If the control fails, this piece halts a robot's upper arm against the swivel casting. Datum: shoulder axis on the arm's inner face; x along the arm, z across, heights toward the swivel.

- Struck at (120, −33), in either direction; the blow centres 22 mm above the face
- A urethane sleeve, 28 mm outside and 32 long, stretches over a 20 mm core there
- The swivel casting starts 8 mm above the face
- Arm, of cast aluminium: pocket 19 mm deep, rounded 11.5 mm about the struck point and 17 mm about (123, −12) and (123, 58); M10 threads at the latter two, and a 30 mm seat 8.5 mm deep round the first
- Drive's peak: 1,570 N m
- An overrun may spoil this piece, but not the arm
- 1,500 a year

At a radius of 124.5 mm the peak torque pushes with 1,570 / 0.1245 = 12.6 kN. The foot fills the pocket and stands 4 mm proud, which leaves an 18 mm lever. The 20 mm pin then sees 12.6 kN × 18 / 785 = 290 MPa, under the 345 MPa yield of S355.

In an overrun the soft steel bends fully at about 26 kN and takes up the energy. The spigot, 30 mm across and 8 long, then presses the aluminium with 26,000 / 240 = 108 MPa. The screws carry the tilt, not the shear.

Pin, foot and spigot are milled in one piece from flat bar, so there is no joint at the most stressed section. The pin's root has a 2.3 mm radius, as much as the nearby screw head's counterbore allows; the foot's narrow end trims it. Both heads are sunk 10.5 mm, which leaves 12.5 mm of foot beneath them and keeps them out of the swivel's way.

CAD program (CadQuery, mm):

```python
"""Shoulder stop. The shoulder axis is the y axis; the arm's inner face lies at y = -88, and heights run from it toward +y."""

import math
import cadquery as cq

CLEAR = {3: 3.4, 4: 4.5, 5: 5.5, 6: 6.6, 8: 9, 10: 11, 12: 13.5, 16: 18}

LARGE_STOP_D = 20
STOP_H = 32
ARM_FACE = -88
ARM_STOP, STOP_SCREWS = (120, -33), [(123, -12), (123, 58)]
STOP_SOLE, STOP_TOP, STOP_HEAD_Y, STOP_ROOT_R = ARM_FACE - 19, ARM_FACE + 4, ARM_FACE - 6.5, 2.3
STOP_SPIGOT_D, STOP_SPIGOT_L = 30, 8
STOP_TOE_R, STOP_HALF = 11, 17


def rim(centre, r, angle):
    return centre[0] + r * math.cos(angle), centre[1] + r * math.sin(angle)


def foot(height):
    """The foot's outline, raised from the sole toward +y."""
    low, high = STOP_SCREWS
    dx, dz = low[0] - ARM_STOP[0], low[1] - ARM_STOP[1]
    heading = math.atan2(dz, dx)
    lean = math.pi / 2 + math.asin((STOP_HALF - STOP_TOE_R) / math.hypot(dx, dz))
    right, left = heading - lean, heading + lean
    return (
        cq.Workplane("XZ", origin=(0, STOP_SOLE, 0))
        .moveTo(*rim(low, STOP_HALF, right))
        .threePointArc(rim(low, STOP_HALF, right / 2), rim(low, STOP_HALF, 0))
        .lineTo(*rim(high, STOP_HALF, 0))
        .threePointArc(rim(high, STOP_HALF, math.pi / 2), rim(high, STOP_HALF, math.pi))
        .lineTo(*rim(low, STOP_HALF, math.pi))
        .threePointArc(rim(low, STOP_HALF, (math.pi + left) / 2), rim(low, STOP_HALF, left))
        .lineTo(*rim(ARM_STOP, STOP_TOE_R, left))
        .threePointArc(rim(ARM_STOP, STOP_TOE_R, heading + math.pi), rim(ARM_STOP, STOP_TOE_R, right))
        .close()
        .extrude(-height)
    )


r = LARGE_STOP_D / 2
horn = (
    cq.Workplane("XY", origin=(ARM_STOP[0], STOP_TOP, ARM_STOP[1]))
    .moveTo(0, -1)
    .lineTo(r + 4, -1)
    .lineTo(r + 4, 0)
    .lineTo(r + STOP_ROOT_R, 0)
    .tangentArcPoint((-STOP_ROOT_R, STOP_ROOT_R))
    .lineTo(r, STOP_H)
    .lineTo(0, STOP_H)
    .close()
    .revolve(360, (0, 0, 0), (0, 1, 0))
)
spigot = (
    cq.Workplane("XZ", origin=(0, STOP_SOLE, 0))
    .moveTo(*STOP_SCREWS[0])
    .circle(STOP_SPIGOT_D / 2 - 0.03)
    .extrude(STOP_SPIGOT_L)
)
part = horn.intersect(foot(2 * STOP_H)).union(foot(STOP_TOP - STOP_SOLE)).union(spigot)

result = (
    part.copyWorkplane(cq.Workplane("ZX", origin=(0, STOP_TOP, 0)))
    .pushPoints([(z, x) for x, z in STOP_SCREWS])
    .cboreHole(CLEAR[10], 17, STOP_TOP - STOP_HEAD_Y)
)
```
